Two of these, back to back on a hub, make a toothed wheel that drives or carries a robot's track. From the wheel's axis and middle plane: the hub's plate reaches 1.75 mm to each side, then a square spigot of 8.85 mm stands 1.5 mm higher, its corners in line with two M4 screws 12.7 mm from the axis. Toward the robot's frame a round neck, up to 8.8 mm across, runs on from the spigot right through the inner disc. The track's links are 25.6 mm from pin to pin and stiff; when one is seated its pins lie 34.6 mm from the axis. Its rack has a 1.6 mm pitch, 20° flanks and a datum line 2.35 mm inside the pins. Guides on the track pass 9 mm to each side of the middle plane. The two rows of teeth must line up within the mesh's 0.14 mm backlash. The hub passes up to 0.35 N m, in a dusty room, unlubricated. 24,000 are needed a year.

A seated link spans 2 × asin(12.8/34.6) = 43.4°. That is 14 teeth of 116, so each new link finds the teeth where the last one did. The tips come out 60.8 mm across, and two discs make a wheel 17 mm wide, 0.5 mm clear of the guides each side.

Acetal wears well against a plastic rack without grease. At this volume it is moulded, with no undercut in the half wheel. Four spokes carry the rim; they and the boss are cored from the back, and four grooves thin the rim, so that thick sections don't sink.

A screw has 0.1 mm of play to each side in its hole, which grows to 0.1 × 30.4/12.7 = 0.24 mm at the teeth. The two discs can turn opposite ways, so their rows could stand 2 × 0.24 = 0.48 mm apart, more than the backlash. So each disc has a 1.8 mm peg just inside the rim, which enters a hexagon hole of 1.75 mm in its twin. The hexagon gives a little and leaves no play.

The part in build123d (millimetres):

```python
"""Large disc."""

import math
from build123d import *

GRID = 9
HOLE = 4.2
HOLE_CHAMFER = 0.3
SQUARE = 9
DRAFT = 1
CORE_DRAFT = 0.6
NUT_TRAP = 7.1  # across the flats of a nut's hexagon pocket
LINK_PITCH = 25.6  # from pin to pin, with the track pulled taut
EJECTOR_DEPTH = 0.15
RACK_TEETH = 16
RACK_LINE = 2.35  # from the pin to the rack's datum line
TOOTH_PITCH = LINK_PITCH / RACK_TEETH
MODULE = TOOTH_PITCH / math.pi
ADDENDUM = 1.2  # modules: long teeth on wheel and rack, 1.2 deep in mesh
PRESSURE_ANGLE = 20
TOOTH_THIN = 0.07  # off each tooth of wheel and rack, for backlash
HUB_T = 3.5
SPOKE_TOP = 5.75
LARGE = dict(teeth=116, step=14, bore=52, boss=24, face=8.5, seat=SPOKE_TOP)
SMALL = dict(teeth=78, step=13, bore=34.6, boss=20, face=7.75, seat=SPOKE_TOP - 1.5)
DISC_BACK = 0.3
BAND_STEP = 0.35  # a large disc's teeth are so much lower in a band along its back
PEG = (1.8, 1.8)  # diameter, and depth in the twin's hole: the two pegs set a wheel's rows of teeth in line
PEG_HOLE = 1.75  # across the flats of a hexagon, which give to the peg and leave no play
PEG_PAD = 4
PEG_INSET = 0.4  # from the rim's bore: a disc that is turned the wrong way stands on the peg, and the wheel won't close
SPOKE_EJECTOR = (2.6, 21.5)  # diameter of the marks on a large disc's spokes, and their radius
BOSS_TOP = 6.25
SPOKE_ANGLE = 45
BOLT_R = GRID * math.sqrt(2)
SPOT_D = 8.4
SOCKET_RIM = (11.2, 0.4)
CORING = (1.4, 2.6)  # rib and depth of the pockets in a disc's back
RIM_GROOVE = (1.1, 6.5, 80)  # width, depth and angle of the four in a large rim's back
LEAD_IN = 0.4


def polar(radius, angle):
    return Vector(radius * math.cos(math.radians(angle)), radius * math.sin(math.radians(angle)))


def slope(angle):
    return math.tan(math.radians(angle))


def link_angle(wheel):
    """How far a wheel turns for one link."""
    return 360 * wheel["step"] / wheel["teeth"]


def seat_radius(wheel):
    """From a wheel's axis to the pin line of a link that is seated on it."""
    return LINK_PITCH / 2 / slope(link_angle(wheel) / 2)


def tip_radius(wheel):
    return seat_radius(wheel) - RACK_LINE + ADDENDUM * MODULE


def gear_outline(teeth, module, shift, thin, addendum=1, dedendum=1.25):
    """An involute spur gear with a tooth on +x."""
    pitch_r = teeth * module / 2
    base_r = pitch_r * math.cos(math.radians(PRESSURE_ANGLE))
    tip_r, root_r = pitch_r + module * (addendum + shift), pitch_r - module * (dedendum - shift)

    def involute(radius):
        angle = math.acos(min(base_r / radius, 1))
        return math.tan(angle) - angle

    def half(radius):
        return math.degrees((module * (math.pi / 2 + 2 * shift * slope(PRESSURE_ANGLE)) - thin) / 2 / pitch_r + involute(pitch_r) - involute(radius))

    radii = (root_r, (max(root_r, base_r) + tip_r) / 2, tip_r)
    edges = []
    for k in range(teeth):
        rise, fall = ([polar(r, 360 * k / teeth + way * half(r)) for r in radii] for way in (-1, 1))
        following = polar(root_r, 360 * (k + 1) / teeth - half(root_r))
        edges += [Edge.make_three_point_arc(*rise), Edge.make_line(rise[2], fall[2]), Edge.make_three_point_arc(*fall[::-1]), Edge.make_line(fall[0], following)]
    return Face(Wire(edges))


def sector(inner, outer, angle):
    """A ring sector about +x."""
    with BuildSketch() as shape:
        with BuildLine():
            far = ThreePointArc(polar(outer, -angle / 2), (outer, 0), polar(outer, angle / 2))
            near = ThreePointArc(polar(inner, angle / 2), (inner, 0), polar(inner, -angle / 2))
            Line(far @ 1, near @ 0)
            Line(near @ 1, far @ 0)
        make_face()
    return shape.sketch


UP = (Align.CENTER, Align.CENTER, Align.MIN)
wheel = LARGE

shift = (seat_radius(wheel) - RACK_LINE) / MODULE - wheel["teeth"] / 2
web, rim_r, boss_r = HUB_T / 2, wheel["bore"] / 2, wheel["boss"] / 2
rib, depth = CORING
back, peg_r = Plane.XY.offset(DISC_BACK), rim_r - PEG_INSET
with BuildPart() as disc:
    with BuildSketch(back):
        Circle(rim_r + rib)
        Circle(rim_r, mode=Mode.SUBTRACT)
    extrude(amount=wheel["face"] - DISC_BACK)
    with BuildSketch(Plane.XY.offset(web)):
        Circle(rim_r)
    extrude(amount=wheel["face"], taper=-DRAFT, mode=Mode.SUBTRACT)
    with BuildSketch(Plane.XY.offset(web)):
        with PolarLocations(0, 4):
            add(sector(boss_r - 1, rim_r + 1, SPOKE_ANGLE))
    extrude(amount=SPOKE_TOP - web, taper=DRAFT)
    with BuildSketch(Plane.XY.offset(web)):
        Circle(boss_r)
    extrude(amount=BOSS_TOP - web, taper=DRAFT)
    with BuildSketch(Plane.XY.offset(BOSS_TOP)):
        Rectangle(SOCKET_RIM[0], SOCKET_RIM[0], rotation=45)
    extrude(amount=SOCKET_RIM[1])
    with BuildSketch(Plane.XY.offset(web)):
        Rectangle(SQUARE, SQUARE, rotation=45)
    extrude(amount=BOSS_TOP, taper=-DRAFT, mode=Mode.SUBTRACT)
    with PolarLocations(BOLT_R, 4):
        Hole(HOLE / 2)
    with Locations((0, 0, SPOKE_TOP)):
        with PolarLocations(BOLT_R, 2):
            Cylinder(SPOT_D / 2, 1, align=UP, mode=Mode.SUBTRACT)
    if wheel is SMALL:  # sunk seats hold the nuts, and keep the screws' tips clear of the guide horns
        with BuildSketch(Plane.XY.offset(wheel["seat"])):
            with PolarLocations(BOLT_R, 2):
                RegularPolygon(NUT_TRAP / 2, 6, major_radius=False, rotation=90)
        extrude(amount=BOSS_TOP, mode=Mode.SUBTRACT)
    with BuildSketch(Plane.XY.offset(web)):
        Circle(boss_r - rib)
        RectangleRounded(SQUARE + 2 * rib, SQUARE + 2 * rib, 1.5 * rib, rotation=45, mode=Mode.SUBTRACT)
        with PolarLocations(BOLT_R, 4):
            Circle(HOLE / 2 + rib, mode=Mode.SUBTRACT)
        if wheel is LARGE:
            with PolarLocations(0, 4):
                add(sector(BOLT_R + SPOT_D / 2, rim_r - 0.5, SPOKE_ANGLE - 8))
    extrude(amount=depth, mode=Mode.SUBTRACT)
    with BuildSketch(back):
        with GridLocations(0, 2 * peg_r, 1, 2):
            Circle(PEG_PAD / 2)
    extrude(amount=web + depth - DISC_BACK)
    with BuildSketch(back):
        with Locations((0, peg_r)):
            Circle(PEG[0] / 2)
    extrude(amount=-2 * DISC_BACK - PEG[1])
    chamfer(disc.edges().group_by(Axis.Z)[0], HOLE_CHAMFER)
    with BuildSketch(back):
        with Locations((0, -peg_r)):
            RegularPolygon(PEG_HOLE / 2, 6, major_radius=False, rotation=90)
    extrude(amount=PEG[1] + LEAD_IN, mode=Mode.SUBTRACT)
    with Locations((0, -peg_r, DISC_BACK)):
        Cone(PEG_HOLE / 2 + LEAD_IN, 0, PEG_HOLE / 2 + LEAD_IN, align=UP, mode=Mode.SUBTRACT)
    if wheel is LARGE:
        with Locations((0, 0, SPOKE_TOP)):
            with PolarLocations(SPOKE_EJECTOR[1], 4):
                Cylinder(SPOKE_EJECTOR[0] / 2, 2 * EJECTOR_DEPTH, mode=Mode.SUBTRACT)
    with BuildSketch(back):
        add(gear_outline(wheel["teeth"], MODULE, shift, TOOTH_THIN, ADDENDUM, ADDENDUM + 0.25))
        Circle(rim_r + rib, mode=Mode.SUBTRACT)
    extrude(amount=wheel["face"] - DISC_BACK)
    if wheel is LARGE:
        with BuildSketch(back):
            Circle(tip_radius(wheel) + 1)
            Circle(tip_radius(wheel) - BAND_STEP, mode=Mode.SUBTRACT)
        extrude(amount=web - DISC_BACK, mode=Mode.SUBTRACT)
        with BuildSketch(back):
            with PolarLocations(0, 4, start_angle=45):
                add(sector(rim_r + RIM_GROOVE[0], rim_r + 2 * RIM_GROOVE[0], RIM_GROOVE[2]))
        extrude(amount=RIM_GROOVE[1], taper=CORE_DRAFT, mode=Mode.SUBTRACT)

result = disc.part
```
